Lid of a sealed oil tank, outdoors, 1,500 a year. Oil presses up with 0.3 bar at worst. Datum: the lid's centre, x lengthwise, in mm.

- Rim: reaches x ±480, y ±240. M10 bolts on 924 × 444, 11 along and 6 across, corners included. Rain must stay off the joint, which ends 11 below the lid's underside.
- HV bushings: holes 74 at x 0 and ±200, y 138.
- LV bushings: holes 45 at x ±55 and ±165, y −132. They carry up to 361 A each at 50 Hz, which sum to zero; the steel between them must not heat. Three fillers of stainless steel 304, 65 × 5 × 5, are welded in between these holes.
- Necks with spigots of 37.5 at (−355, 125) and (355, −125); a pocket of 18 at (−322, −125).
- Switch neck of 30 with flats at 13 each way in x, at (75, 10); it must not turn.
- Two lifting lugs stand on it, 4.7 kN each, with beams below.

The lid is 5 mm mild steel, laser-cut and bent. With the bolted edges taken as hinges, 0.3 bar over the 444 mm span gives 0.75 × 0.03 × 444² / 5² = 177 MPa, under its yield of 235. A 4 mm plate would bear 277 MPa, well past it.

All four edges are bent down into skirts that end 30 mm below the top face. They pass the joint, so rain drips off outside it, and they stiffen the edge between bolts. The skirts stop short of the corners, so there is nothing to weld there; at these gaps rain can wet the joint's edge, and the seal alone keeps it out.

A slit 5 mm wide joins the four LV holes. Without it a closed ring of steel would surround each phase and heat up; now all four conductors share one opening, and their currents cancel. Left open, the slit would leak oil between the bushings, so the three fillers are welded in oil-tight and dressed flush for the bushings' seals; they are non-magnetic, and don't close the ring again.

The switch hole has two flats, 26.4 mm apart, which hold the neck with 0.2 mm of play a side. The 30 bolt holes are 12 mm, for the errors of a welded rim.

The part in FreeCAD (millimetres):

```python
"""Cover. Its face is z = 0."""

import math

import FreeCAD as App
import Part
from FreeCAD import Vector

TANK_X, TANK_Y = 440, 200
RIM_LEG = 45
RIM_T = 5
RIM_X, RIM_Y = TANK_X - RIM_T + RIM_LEG, TANK_Y - RIM_T + RIM_LEG
BOLT_X, BOLT_Y, BOLTS_ALONG, BOLTS_ACROSS, BOLT_HOLE_D = 462, 222, 11, 6, 12
SPIGOT_PLAY = 0.5  # of a welded boss in its hole
COVER_T, COVER_BEND_R, COVER_CORNER_R, SKIRT_H, SKIRT_NOTCH = 5, 5, 3, 30, 57
NECK_X = 355
NECK_Y = 125
NECK_HOLE_D = 38
POCKET_AT = (-322, -125)
WELL_D = 18
HV_Y = 138
HV_PITCH = 200
HV_HOLE_D = 74
LV_Y, LV_PITCH, LV_HOLE_D = -132, 110, 45
SWITCH_AT = (75, 10)
SWITCH_NECK_D = 30
SWITCH_FLAT = 13
COVER_FIT = 0.2
SIDES = (-1, 1)
HV_X = [k * HV_PITCH for k in (-1, 0, 1)]
LV_X = [(k - 1.5) * LV_PITCH for k in range(4)]  # three phases, then the neutral
BOLTS_X = [BOLT_X * (2 * k / (BOLTS_ALONG - 1) - 1) for k in range(BOLTS_ALONG)]
BOLTS_Y = [BOLT_Y * (2 * k / (BOLTS_ACROSS - 1) - 1) for k in range(BOLTS_ACROSS)]
RIM_HOLES = [(x, s * BOLT_Y) for s in SIDES for x in BOLTS_X] + [(s * BOLT_X, y) for s in SIDES for y in BOLTS_Y[1:-1]]


def hole(x, y, radius):
    return Part.makeCylinder(radius, 3 * COVER_T, Vector(x, y, -2 * COVER_T))


def keyed_hole(x, y, fit):
    """The hole for the switch's neck and its two flats."""
    half = SWITCH_FLAT + fit
    flats = Part.makeBox(
        2 * half, 2 * SWITCH_NECK_D, 5 * COVER_T, Vector(x - half, y - SWITCH_NECK_D, -3 * COVER_T)
    )
    return hole(x, y, SWITCH_NECK_D / 2 + fit).common(flats)


def skirt(edge, half_length, angle):
    """The bend and skirt along one side, turned about z from the +x side."""
    inner, outer = COVER_BEND_R, COVER_BEND_R + COVER_T
    c = math.sqrt(0.5)

    def point(x, z):
        return Vector(edge + x, -half_length, z)

    section = Part.Wire([
        Part.Arc(point(0, 0), point(outer * c, outer * c - outer), point(outer, -outer)).toShape(),
        Part.LineSegment(point(outer, -outer), point(outer, -SKIRT_H)).toShape(),
        Part.LineSegment(point(outer, -SKIRT_H), point(inner, -SKIRT_H)).toShape(),
        Part.LineSegment(point(inner, -SKIRT_H), point(inner, -outer)).toShape(),
        Part.Arc(point(inner, -outer), point(inner * c, inner * c - outer), point(0, -COVER_T)).toShape(),
        Part.LineSegment(point(0, -COVER_T), point(0, 0)).toShape(),
    ])
    solid = Part.Face(section).extrude(Vector(0, 2 * half_length, 0))
    return solid.rotated(Vector(0, 0, 0), Vector(0, 0, 1), angle)


piece = Part.makeBox(2 * RIM_X, 2 * RIM_Y, COVER_T, Vector(-RIM_X, -RIM_Y, -COVER_T))
corners = [e for e in piece.Edges if e.BoundBox.ZLength > COVER_T / 2]
piece = piece.makeFillet(COVER_CORNER_R, corners)
piece = piece.multiFuse([
    skirt(RIM_X, RIM_Y - SKIRT_NOTCH, 0),
    skirt(RIM_Y, RIM_X - SKIRT_NOTCH, 90),
    skirt(RIM_X, RIM_Y - SKIRT_NOTCH, 180),
    skirt(RIM_Y, RIM_X - SKIRT_NOTCH, 270),
]).removeSplitter()

holes = [hole(x, y, BOLT_HOLE_D / 2) for x, y in RIM_HOLES]
holes += [hole(x, HV_Y, HV_HOLE_D / 2) for x in HV_X]  # tank hole to EN 50180
holes += [hole(x, LV_Y, LV_HOLE_D / 2) for x in LV_X]  # tank hole to EN 50386
holes += [hole(x, y, NECK_HOLE_D / 2) for x, y in ((-NECK_X, NECK_Y), (NECK_X, -NECK_Y))]
holes.append(hole(*POCKET_AT, (WELL_D + SPIGOT_PLAY) / 2))
holes.append(keyed_hole(*SWITCH_AT, COVER_FIT))
piece = piece.cut(holes)

# a slit joins the LV holes, so that no steel ring closes round one phase
slit = Part.makeBox(
    3 * LV_PITCH, COVER_T, 3 * COVER_T, Vector(-1.5 * LV_PITCH, LV_Y - COVER_T / 2, -2 * COVER_T)
)
piece = piece.cut(slit)

result = piece.removeSplitter()
Part.show(result)
```
